Three cranks move this part in a 2 mm circle, 25 times a second at most, and it bears the heated platform of a microplate shaker.

Datum: the centre of the three crank journals, at the height of their shoulders (z = 0).
- Journals at (0, -48), (-71, 24) and (71, 24). Each carries a 608 bearing, 22 mm outside, from z = 0 to 7.
- Above each bearing a 14 mm spring washer and a clip must stay free and within reach.
- The platform's posts rest at z = 9 and are screwed down with M4 at (+-71, +-52). A tray between takes two more M4 screws at (+-71, -14).
- Counterweights turn below z = -6.
- Loads: 49 N turning with the orbit, and 50 N from a hand on the platform, sideways or down.
- Every gram must be balanced, so keep it under 0.35 kg.
- 2,000 a year.

The part links three bearings and six screws and should weigh little. A solid aluminium plate over these points would weigh about 0.6 kg. I leave only bars 18 mm wide between them, which comes to 0.27 kg.

It is 12 mm thick, from z = -3 to 9. The outline is laser cut from 6061 plate: a frame through the bearings and front screws, with two arms back to the rear screws. Pads of 32 mm round the bearings leave 5 mm of wall, and the inner corners where pads meet bars get 4 mm fillets.

The three seats are milled from the underside in one set-up, because an error in their spacing would make the cranks bind. Each is 22 mm wide and 10 mm deep, with a 23 mm groove for a circlip under the bearing. An 18 mm hole continues to the top: it leaves a 2 mm shoulder over the bearing and gives access to washer and clip. The six M4 threads go right through.

CAD program (build123d, mm):

```python
"""Carrier; z = 0 is its underside, 3 mm below the brief's datum."""

from build123d import *

NEST_X, NEST_Y = 71, 52
NESTS = [(x, y) for y in (-NEST_Y, NEST_Y) for x in (-NEST_X, NEST_X)]
TRAY_SCREWS = [(-NEST_X, -14), (NEST_X, -14)]
SHAFTS = [(0, -48), (-NEST_X, 24), (NEST_X, 24)]  # the first is driven; their centre is the platform's
SEAT = 22
RACE = 7
GROOVE_D, GROOVE_W, LAND, LEAD_IN, CLEAR_D = 23, 1.1, 3, 0.5, 18  # DIN 472 groove; bore from the underside to the bearing; its lead-in; hole behind the shoulder
BASE_H = 36
CARRIER_T, CARRIER_BAR, CARRIER_PAD = 12, 18, 32
UP = (Align.CENTER, Align.CENTER, Align.MIN)
DOWN = (Align.CENTER, Align.CENTER, Align.MAX)
FLIP = Rot(0, 180, 0)


def bearing_seat(depth):
    """A bore down from z = 0, with its lead-in, its circlip groove and the hole behind the shoulder."""
    with BuildPart() as seat:
        Cylinder(SEAT / 2, depth, align=DOWN)
        Cone(SEAT / 2, SEAT / 2 + LEAD_IN, LEAD_IN, align=DOWN)
        Cylinder(CLEAR_D / 2, BASE_H, align=DOWN)
        with Locations((0, 0, -LAND)):
            Cylinder(GROOVE_D / 2, GROOVE_W, align=UP)
    return seat.part


def carrier_plan():
    rear = SHAFTS[1][1]
    with BuildSketch() as plan:
        with Locations((0, (rear - NEST_Y) / 2)):
            RectangleRounded(2 * NEST_X + CARRIER_BAR, NEST_Y + rear + CARRIER_BAR, CARRIER_BAR / 2)
            Rectangle(2 * NEST_X - CARRIER_BAR, NEST_Y + rear - CARRIER_BAR, mode=Mode.SUBTRACT)
        with Locations(*[(x, (rear + NEST_Y) / 2) for x in (-NEST_X, NEST_X)]):
            SlotCenterToCenter(NEST_Y - rear, CARRIER_BAR, rotation=90)
        with Locations(*SHAFTS):
            Circle(CARRIER_PAD / 2)
        fillet([v for v in plan.vertices() if any(abs((Vector(v) - p).length - CARRIER_PAD / 2) < 0.01 for p in SHAFTS) or abs(v.X) == NEST_X - CARRIER_BAR / 2 and v.Y < 0], 4)
    return plan.sketch


with BuildPart() as carrier:
    extrude(carrier_plan(), amount=CARRIER_T)
    with Locations(*[Pos(p) * FLIP for p in SHAFTS]):
        add(bearing_seat(LAND + RACE), mode=Mode.SUBTRACT)
    with Locations(*NESTS, *TRAY_SCREWS):
        Hole(2)  # M4

result = carrier.part
```
